A cover is needed for the electronics in a drone's nose, against rain, sun and about 0.3 kPa of rotor wash, 120 times a year. From the craft's centre, y forward, with heights from the tray's top, its rim rests on foam squeezed to 2 mm round the tray's front edge, which runs from (±181, 348) to (±134, 401) and reaches y = 406 in the middle; two tray cheeks, 179.5 mm out at the tray and leaning in 3°, have M4 nuts at y = 298 and heights 11, 25 and 39. On each side a rubber strip, 18 x 44 and 2 mm thick, lies under the screws' heads and seals their holes. Frame and cables need 49 mm of height behind y = 288, the bay's contents 52 mm as far as y = 315 and 30 mm in front of that, a battery lifts out at y = 163.5, a separate panel closes the bay at y = 200, and a padded clasp holds the front at height 43.

At 120 a year a mould for a shell this size can't be paid for, so I vacuum-form it over a single tool from 3 mm ASA sheet, which stands sun and rain. Forming about doubles the sheet's area, so the wall comes out near the drawn 1.5 mm on average, and thinner in the deepest corners. All walls lean by 3°, the same as the cheeks, so the shell leaves the tool and lies flat on them.

The wash presses with some 25 N in all, so stiffness matters more than strength. The faceted roof, with 7 mm rounded edges, a raised ridge and a hollow down each side, avoids large flats that would drum in thin sheet.

After forming, the rim is trimmed to 2 mm above the tray, and steps up to 49 mm behind y = 288 to clear frame and cables. The end toward the battery stops at about y = 181. The ridge opens there in an arch 120 wide, with the closing panel set back behind it.

The six screw holes are 5.5 mm for M4, since formed sheet varies.

The part in build123d (millimetres):

```python
"""Nose canopy. The ridge ends in an open arch, with the bulkhead set back behind it. z runs up from the floor under the craft; the tray's top is at z = 506."""

import functools
import math
from typing import NamedTuple
from build123d import *

PITCH = {3: 0.5, 4: 0.7, 5: 0.8, 6: 1, 8: 1.25}
CLEAR = {3: 3.4, 4: 4.5, 5: 5.5, 6: 6.6, 8: 8.5}
FRAME_H = 60
TRAY_Z = 504
TRAY_T = 2
GASKET_T = 3
GASKET_NIP = 1
CANOPY_HALF_W, CANOPY_WALL, CANOPY_DRAFT, CANOPY_R = 181, 1.5, 3, 7
CANOPY_STEP = (288, 555)  # y and z
STRIP, STRIP_AT, STRIP_PITCH = (18, 44, 2), (298, 531), 14  # the rubber strip under the three screws' heads on each side; y and z of its middle
NOSE_BACK, NOSE_FRONT, NOSE_CORNER, RIDGE_FRONT = 178, 401, (134, 348), 406
NOSE_PLAN, RIDGE_PLAN = ((CANOPY_HALF_W, NOSE_BACK + 3), (CANOPY_HALF_W, NOSE_CORNER[1]), (NOSE_CORNER[0], NOSE_FRONT)), ((78, NOSE_BACK), (62, RIDGE_FRONT))
NOSE_FACETS = (  # three points each, on the right half
    ((66, 180, 623), (177, 180, 583), (66, 310, 623)),
    ((66, 305, 623), (130, 398, 557), (66, 398, 564)),
    ((80, 300, 618), (177, 305, 583), (140, 385, 559)))
SCOOP_FLOOR, SCOOP_R, SCOOP_LEAN, SCOOP_BLEND = ((118, 300, 603), (122, NOSE_FRONT, 544)), 75, 11, 4  # a hollow runs down each side of the nose, and leaves a shoulder beside the ridge
RIDGE_BLEND = 3
RIDGE_FACETS = (
    ((0, 180, 652), (42, 180, 652), (0, 312, 652)),
    ((40, 180, 652), (58, 180, 639), (40, 312, 652)),
    ((58, 180, 639), (69, 180, 612), (56, 312, 639)),
    ((0, 312, 652), (40, 312, 652), (0, 403, 595)),
    ((40, 312, 652), (58, 312, 639), (40, 403, 595)))
NOSE_ARCH, ARCH_R = ((60, 540), (60, 612), (50, 634), (36, 644)), 6  # x and z, on the right half
BULKHEAD_Y = 200
MINUS_X = (-1, 0, 0)
PLUS_Y = (0, 1, 0)
MINUS_Y = (0, -1, 0)


def sin(degrees):
    return math.sin(math.radians(degrees))


def cos(degrees):
    return math.cos(math.radians(degrees))


def tan(degrees):
    return math.tan(math.radians(degrees))


TRAY_TOP = TRAY_Z + TRAY_T
RIM_Z = TRAY_TOP + GASKET_T - GASKET_NIP


class Bore(NamedTuple):
    """A drilled hole. thread: how deep it is tapped; head: its counterbore's diameter and depth; sink: its countersink's diameter."""
    at: tuple
    along: tuple
    d: float
    depth: float
    through: bool = True
    thread: float = 0
    head: tuple = None
    sink: float = 0
    reamed: bool = False


def drills(bores):
    """The room that those holes take."""
    solids = []
    for b in bores:
        mouth = Plane(b.at, z_dir=b.along)
        if b.thread and not b.through:
            solids.append(Solid.make_cylinder((b.d - PITCH[b.d]) / 2, b.depth, mouth))
        solids.append(Solid.make_cylinder(b.d / 2, b.thread or b.depth, mouth))
        if not (b.through or b.thread or b.reamed):
            solids.append(Solid.make_cone(b.d / 2, 0, 0.3 * b.d, mouth.offset(b.depth)))
        if b.head:
            solids.append(Solid.make_cylinder(b.head[0] / 2, b.head[1], mouth))
        if b.sink:
            solids.append(Solid.make_cone(b.sink / 2, b.d / 2, (b.sink - b.d) / 2, mouth))
    return solids


CHEEK_PLANE = Plane((CANOPY_HALF_W - CANOPY_WALL, 0, TRAY_Z), PLUS_Y, (cos(CANOPY_DRAFT), 0, sin(CANOPY_DRAFT)))  # the cheek's outer face
CHEEK_SCREWS = [(STRIP_AT[0], STRIP_AT[1] - TRAY_Z + n * STRIP_PITCH) for n in (-1, 0, 1)]


def facet_planes(facets, inset):
    """The planes through those points and their mirror images, facing up and out."""
    planes = []
    for points in facets:
        a, b, c = map(Vector, points)
        normal = (b - a).cross(c - a).normalized()
        normal = normal if normal.Z > 0 else -normal
        planes += [Plane(Vector(s * a.X, a.Y, a.Z), z_dir=(s * normal.X, normal.Y, normal.Z)).offset(-inset) for s in ((1, -1) if abs(normal.X) > 1e-6 else (1,))]
    return planes


def faceted(half_plan, facets, inset, skirt):
    """A drafted block over a plan, cut by facets, with rounded edges. It starts a skirt's height under the tray."""
    with BuildPart() as body:
        with BuildSketch(Plane.XY.offset(TRAY_Z - skirt)):
            Polygon(*half_plan, *((-x, y) for x, y in reversed(half_plan)), align=None)
            offset(amount=skirt * tan(CANOPY_DRAFT) - inset + 0.001, kind=Kind.INTERSECTION)
        extrude(amount=180, taper=CANOPY_DRAFT)
        for plane in facet_planes(facets, inset):
            split(bisect_by=plane, keep=Keep.BOTTOM)
        fillet([e for e in body.edges() if e.center().Z > TRAY_Z - skirt + 0.1], CANOPY_R - inset)
    return body.part


@functools.cache
def nose_body(inset, skirt):
    top, foot = map(Vector, SCOOP_FLOOR)
    with BuildPart() as body:
        add(faceted(NOSE_PLAN, NOSE_FACETS, inset, skirt))
        for s in (1, -1):
            floor = Plane((s * top.X, top.Y, top.Z), z_dir=(s * (foot - top).X, (foot - top).Y, (foot - top).Z))
            up = floor.z_dir.cross(Vector(MINUS_X)).rotate(Axis((0, 0, 0), floor.z_dir), s * SCOOP_LEAN).normalized()
            with Locations(floor.shift_origin(floor.origin + up * SCOOP_R)):
                Cylinder(SCOOP_R + inset, 3 * (foot - top).length, mode=Mode.SUBTRACT)
            fillet(body.faces().sort_by_distance(floor.offset(50).origin)[0].edges(), SCOOP_BLEND - inset)
        add(faceted(RIDGE_PLAN, RIDGE_FACETS, inset, skirt))
        fillet(body.edges(Select.NEW).filter_by(lambda e: e.center().Z > TRAY_Z - skirt + 0.1), RIDGE_BLEND + inset)
    return body.part


CANOPY_BORES = [Bore((s * p.X, p.Y, p.Z), (-s * cos(CANOPY_DRAFT), 0, -sin(CANOPY_DRAFT)), CLEAR[4] + 1, CANOPY_WALL + STRIP[2] + 1)
                for s in (1, -1) for screw_at in CHEEK_SCREWS for p in [CHEEK_PLANE.from_local_coords((*screw_at, CANOPY_WALL + STRIP[2]))]]


def canopy(body):
    with BuildPart() as shell:
        add(body(0, TRAY_Z - RIM_Z))
        add(body(CANOPY_WALL, 5), mode=Mode.SUBTRACT)
        with Locations((0, *CANOPY_STEP)):  # the rim steps up over the frame and the cables
            Box(3 * CANOPY_HALF_W, CANOPY_HALF_W, FRAME_H, align=(Align.CENTER, Align.MAX, Align.MAX), mode=Mode.SUBTRACT)
        add(drills(CANOPY_BORES), mode=Mode.SUBTRACT)
    return shell.part


def nose_arch():
    with BuildSketch() as arch:
        Polygon(*NOSE_ARCH, *((-x, z) for x, z in reversed(NOSE_ARCH)), align=None)
        fillet(arch.vertices().filter_by(lambda v: v.Y > CANOPY_STEP[1]), ARCH_R)
    return arch.sketch


with BuildPart() as shell:
    add(canopy(nose_body))
    extrude(Plane.XZ.offset(-BULKHEAD_Y) * nose_arch(), BULKHEAD_Y - NOSE_BACK, MINUS_Y, mode=Mode.SUBTRACT)

result = shell.part
```
